The shoulder of a desktop robot arm needs a frame that joins its geared motor, the hub that it turns and the turntable below; 20 a year. Take the shoulder axis and the outer face of the hub's 25 × 37 × 7 mm bearing as datum. The gearbox's face is 86 mm back, with a 38.1 mm pilot and four M5 screws on a 47.14 mm square. The turntable's axis is 50 mm back and its top 35 mm below the axis, with six M5 screws on a 48 mm circle and a 24 mm spigot, through which cables rise. They leave beside the bearing, 19 mm out and 19 mm down, in a 12 mm bush. The arm turns from −45° to 90°, counted from upright; 3° past either end a stop dog on the hub, with a lug 14 mm wide, meets one of two 10 mm dowels at 27.5 mm radius near the gearbox. A housing, 70 mm square inside, slides over it all and takes four M4 screws from below. An M5 × 0.5 home switch points at the hub's flange. Peak torque is 50 N m.

The hub runs between the gearbox's own bearing and the support bearing, so the two bores must stay in line under load. One piece with two walls on a common floor does that better than bolted plates. I saw it from 6061-T6 bar and mill it, which suits twenty a year.

It is 86 mm long, 69 mm wide and 64 mm high, which leaves 0.5 mm a side in the housing. Walls and floor are 8 mm: that holds the 7 mm bearing with a 1 mm shoulder behind it, and gives the M5 screws 8 mm of thread. At 50 N m the most loaded turntable screw sees 50 × 0.024 / 0.00173 m² = 690 N.

The dog's lug has flat flanks, 7 mm from its middle, so it pushes a stop dowel at a lever of √(27.5² − 12²) = 24.7 mm. The dowel takes 50 / 0.0247 = 2.0 kN, on average 25 MPa in its 10 × 8 mm seat. The top is open, so the dog can be set in, its clamp screw reached and the cables laid in.

CAD program (CadQuery, mm):

```python
"""Shoulder yoke."""

import math
import cadquery as cq

RANGE = (-45, 90)  # J2
OVERRUN = 3  # degrees from the ends of the ranges of J2 to J4 to their hard stops
SLIP = 0.04  # on the diameter, between turned pieces
PRESS = 0.02  # on the diameter: bearing seats N7, dowels in undersize reamed holes
CHAMFER = 0.5
NEMA23_SQUARE = 47.14
PILOT_D = 38.1
BEARING_OUTSIDE, BEARING_WIDTH, BEARING_SHOULDER = 37, 7, 34  # 6805
BARREL_D = 5
J1_SPIGOT_D = 24
FLAG_R = 24.5
FLAG_ANGLE = 60
FLAG_LEAD = 3
YOKE_L, YOKE_W, YOKE_WALL, YOKE_BELOW, YOKE_ABOVE = 86, 69, 8, 35, 29
YOKE_FLOOR_HOLE_X = -50
YOKE_CABLE_D, YOKE_CABLE_AT = 12, (19, -19)
STOP_D, STOP_RADIUS = 10, 27.5  # radius: from the joint's axis
DOG_W = 14
EAR_CIRCLE = 48
SHOULDER_SCREWS = ((-14, 24), (-74, 29))  # x from the bearing face, and y: a pair at each end of the yoke's floor carries the housing


def polar(radius, degrees):
    return radius * math.cos(math.radians(degrees)), radius * math.sin(math.radians(degrees))


def stop_pins():
    """The dowels that a hub's stop dog meets just past each end of the range."""
    low, high = RANGE
    halves = math.degrees(math.asin((DOG_W + STOP_D) / 2 / STOP_RADIUS))  # what half the lug and half a dowel take up
    return [polar(STOP_RADIUS, 90 + angle) for angle in (low - OVERRUN - halves, high + OVERRUN + halves)]


SEAT = BEARING_OUTSIDE - PRESS
PILOT = PILOT_D + SLIP

bearing_face = cq.Workplane("YZ")
gearbox_face = cq.Workplane("ZY", origin=(-YOKE_L, 0, 0))
gearbox_wall_inside = cq.Workplane("YZ", origin=(YOKE_WALL - YOKE_L, 0, 0))
underside = cq.Workplane("YX", origin=(YOKE_FLOOR_HOLE_X, 0, -YOKE_BELOW))
floor = cq.Workplane("XY", origin=(0, 0, YOKE_WALL - YOKE_BELOW))

# The channel
shoulder = (
    cq.Workplane("XZ")
    .polyline([
        (-YOKE_L, -YOKE_BELOW),
        (0, -YOKE_BELOW),
        (0, YOKE_ABOVE),
        (-YOKE_WALL, YOKE_ABOVE),
        (-YOKE_WALL, YOKE_WALL - YOKE_BELOW),
        (YOKE_WALL - YOKE_L, YOKE_WALL - YOKE_BELOW),
        (YOKE_WALL - YOKE_L, YOKE_ABOVE),
        (-YOKE_L, YOKE_ABOVE),
    ])
    .close()
    .extrude(YOKE_W / 2, both=True)
)

# Bearing wall: seat, cable hole and switch hole
shoulder = (
    shoulder.copyWorkplane(bearing_face)
    .pushPoints([(0, 0)])
    .cskHole(SEAT, SEAT + 2 * CHAMFER, 90, BEARING_WIDTH)
    .copyWorkplane(bearing_face)
    .pushPoints([(0, 0)])
    .hole(BEARING_SHOULDER, YOKE_WALL)
    .copyWorkplane(bearing_face)
    .pushPoints([YOKE_CABLE_AT])
    .hole(YOKE_CABLE_D, YOKE_WALL)
    .copyWorkplane(bearing_face)
    .pushPoints([polar(FLAG_R, FLAG_ANGLE + RANGE[0] + FLAG_LEAD)])
    .hole(BARREL_D, YOKE_WALL)
)

# Gearbox wall: pilot, stop dowels and M5 screws
shoulder = (
    shoulder.copyWorkplane(gearbox_face)
    .pushPoints([(0, 0)])
    .cskHole(PILOT, PILOT + 2 * CHAMFER, 90, YOKE_WALL)
    .copyWorkplane(gearbox_wall_inside)
    .pushPoints(stop_pins())
    .hole(STOP_D - PRESS, YOKE_WALL)
    .copyWorkplane(gearbox_wall_inside)
    .rarray(NEMA23_SQUARE, NEMA23_SQUARE, 2, 2)
    .hole(5, YOKE_WALL)
)

# Floor: spigot hole, M5 flange screws and M4 housing screws
shoulder = (
    shoulder.copyWorkplane(underside)
    .pushPoints([(0, 0)])
    .cskHole(J1_SPIGOT_D, J1_SPIGOT_D + 2 * CHAMFER, 90, YOKE_WALL)
    .copyWorkplane(floor)
    .center(YOKE_FLOOR_HOLE_X, 0)
    .polarArray(EAR_CIRCLE / 2, 30, 360, 6)
    .hole(5, YOKE_WALL)
    .copyWorkplane(floor)
    .pushPoints([(x, side * y) for x, y in SHOULDER_SCREWS for side in (-1, 1)])
    .hole(4, YOKE_WALL)
)

result = shoulder
```
